- Job: the body of a servo motor. It joins the two end shields, holds the stator true and carries its heat out.
- Datum: the motor's mounting face. The housing fills 8.5 to 126 mm.
- Stator: steel, 60.00 mm across, from 28.5 to 103.5 mm. It is twelve loose segments that must be clamped together from outside, also 75 K above room temperature. One segment has a 2.6 mm groove in its back, 1.15 mm deep, to set its angle at 0°.
- Front shield: spigot 58.46 x 5.5 mm. Rear shield: spigot 60.46 x 5.5 mm. Both carry O-rings.
- Each shield has four M3 screws on a 71 mm circle at 60, 150, 210 and 300°, reaching up to 7.8 mm in.
- Four M5 mounting screws with 8.5 mm heads pass along the outside, on a 75 mm circle at 45° to the sides.
- Nameplate: 62 x 33 mm, glued to the side at 0°, from 39 to 101 mm.
- Torque 7.02 N m; heat 80 W. Neighbouring motors at 80 mm centres.
- 8,000 a year.

The section is the same from end to end, so I extrude it in 6063-T6 and machine only the bore, the ends and one dowel hole. A casting's draft would eat the thin wall behind the mounting screws.

The outside is 70 mm square, with corner hollows of 5 mm radius for the screw heads. That leaves 2.5 mm of wall at the stator. Two grooves run along each of two opposite sides.

The stator seat is bored to 59.91 mm and the housing is shrunk on hot. Of the 0.09 mm grip, 60 x 11.5e-6 x 75 = 0.05 mm goes when warm, and 0.04 still clamps the segments. The rear register, 60.5 mm, lets the stator in; the front one, 58.5 mm, leaves a shoulder for it. An undercut there clears the boring tool's corner radius, so the sharp-edged stack lies flat.

A 2.48 mm hole at 97 mm takes a pressed dowel that enters the segment's groove. The M3 threads are 9.5 mm deep.

The part in FreeCAD (millimetres):

```python
"""Housing."""

import math
import FreeCAD as App
import Part
from FreeCAD import Vector

FRAME = 70
BOLT_CIRCLE = 75
FLANGE_T = 8.5
HOLLOW_R = 5  # corner hollows, about the mounting bolts
FLUTE_AT = 9.8
FLUTE_R = 5.5
FLUTE_DEPTH = 3.2
EDGE_R = 0.5
HOUSING_END = 126
TIE_CIRCLE = 71
TIE_ANGLES = (60, 150, 210, 300)
TIE_THREAD = 9.5
PITCH = {2.5: 0.45, 3: 0.5, 4: 0.7}  # ISO metric coarse threads
DRILL_POINT = 140
FRONT_REGISTER = 58.5
REAR_REGISTER = 60.5
LEAD_IN = 0.5
STACK_AT = 28.5
STACK_L, STACKS = 25, 3
STATOR_D = 60
STATOR_GRIP = 0.09  # the housing is shrunk on at 170 C, and clamps the segments into a ring; 0.04 is left at full heat
UNDERCUT, UNDERCUT_W = 0.5, 2.5  # the sharp-edged stack clears the tool's corner radius, and lies on the shoulder
DOWEL_D, DOWEL_L, DOWEL_GRIP, DOWEL_AT = 2.5, 6, 0.02, 97  # under the nameplate: it clocks the stator by a segment's groove
BOLT_AT = BOLT_CIRCLE / 2 / math.sqrt(2)
CORE_L = STACKS * STACK_L
STACK_END = STACK_AT + CORE_L


def tan(degrees):
    return math.tan(math.radians(degrees))


def at_angle(radius, degrees, z=0):
    return Vector(radius * math.cos(math.radians(degrees)), radius * math.sin(math.radians(degrees)), z)


def circle_of(diameter, angles, z=0):
    return [at_angle(diameter / 2, a, z) for a in angles]


def half_section(points):
    """The face (radius, z) that a round body is revolved from."""
    corners = [Vector(r, 0, z) for r, z in points]
    return Part.Face(Part.makePolygon(corners + corners[:1]))


def tapped_hole(d, thread):
    """A blind tapped hole down from z = 0: the thread, three pitches of core hole, the drill's point."""
    core, depth = (d - PITCH[d]) / 2, thread + 3 * PITCH[d]
    section = half_section([(0, 0), (d / 2, 0), (d / 2, -thread), (core, -thread), (core, -depth), (0, -depth - core / tan(DRILL_POINT / 2))])
    return section.revolve(Vector(0, 0, 0), Vector(0, 0, 1), 360)


def upright_edges(shape, outer):
    """The edges along z: those on the frame's sides, or those within them."""
    edges = []
    for e in shape.Edges:
        c = e.CenterOfMass
        on_side = max(abs(c.x), abs(c.y)) > FRAME / 2 - 0.01
        if e.BoundBox.ZLength > 1 and on_side == outer:
            edges.append(e)
    return edges


def frame_body():
    """Square with four hollowed corners and two flutes in each of two opposite sides."""
    length = HOUSING_END - FLANGE_T
    signs = [(sx, sy) for sx in (-1, 1) for sy in (-1, 1)]

    # The full square's corners go with the hollows
    inner = BOLT_AT - HOLLOW_R
    body = Part.makeBox(FRAME, FRAME, length, Vector(-FRAME / 2, -FRAME / 2, FLANGE_T))
    size, centre = FRAME / 2, inner + FRAME / 4
    body = body.cut([
        Part.makeBox(size, size, length, Vector(sx * centre - size / 2, sy * centre - size / 2, FLANGE_T))
        for sx, sy in signs
    ])
    body = body.makeFillet(HOLLOW_R, upright_edges(body, outer=False))

    flute_y = FRAME / 2 + FLUTE_R - FLUTE_DEPTH
    body = body.cut([
        Part.makeCylinder(FLUTE_R, length, Vector(sx * FLUTE_AT, sy * flute_y, FLANGE_T))
        for sx, sy in signs
    ])
    return body.makeFillet(EDGE_R, upright_edges(body, outer=True))


def housing_bore_profile():
    """From the rear: register, lead-in, stator seat, undercut, the stator's shoulder, front register."""
    rear, seat, front, step = REAR_REGISTER / 2, (STATOR_D - STATOR_GRIP) / 2, FRONT_REGISTER / 2, STACK_END + 3
    undercut = [(seat, STACK_AT + UNDERCUT_W), (seat + UNDERCUT, STACK_AT + UNDERCUT_W - UNDERCUT / tan(20)), (seat + UNDERCUT, STACK_AT)]
    return [(rear + LEAD_IN, HOUSING_END), (rear, HOUSING_END - 2 * LEAD_IN), (rear, step), (seat, step - 2), *undercut, (front, STACK_AT), (front, FLANGE_T + 2 * LEAD_IN), (front + LEAD_IN, FLANGE_T)]


housing = frame_body()

bore = half_section([(0, HOUSING_END), *housing_bore_profile(), (0, FLANGE_T)])
housing = housing.cut(bore.revolve(Vector(0, 0, 0), Vector(0, 0, 1), 360))

rear_hole = tapped_hole(3, TIE_THREAD)
front_hole = rear_hole.rotated(Vector(0, 0, 0), Vector(1, 0, 0), 180)
holes = [front_hole.translated(p) for p in circle_of(TIE_CIRCLE, TIE_ANGLES, FLANGE_T)]
holes += [rear_hole.translated(p) for p in circle_of(TIE_CIRCLE, TIE_ANGLES, HOUSING_END)]

dowel = Part.makeCylinder((DOWEL_D - DOWEL_GRIP) / 2, DOWEL_L, Vector(FRAME / 2 - DOWEL_L, 0, DOWEL_AT), Vector(1, 0, 0))
housing = housing.cut(holes + [dowel])

result = housing
Part.show(result)
```
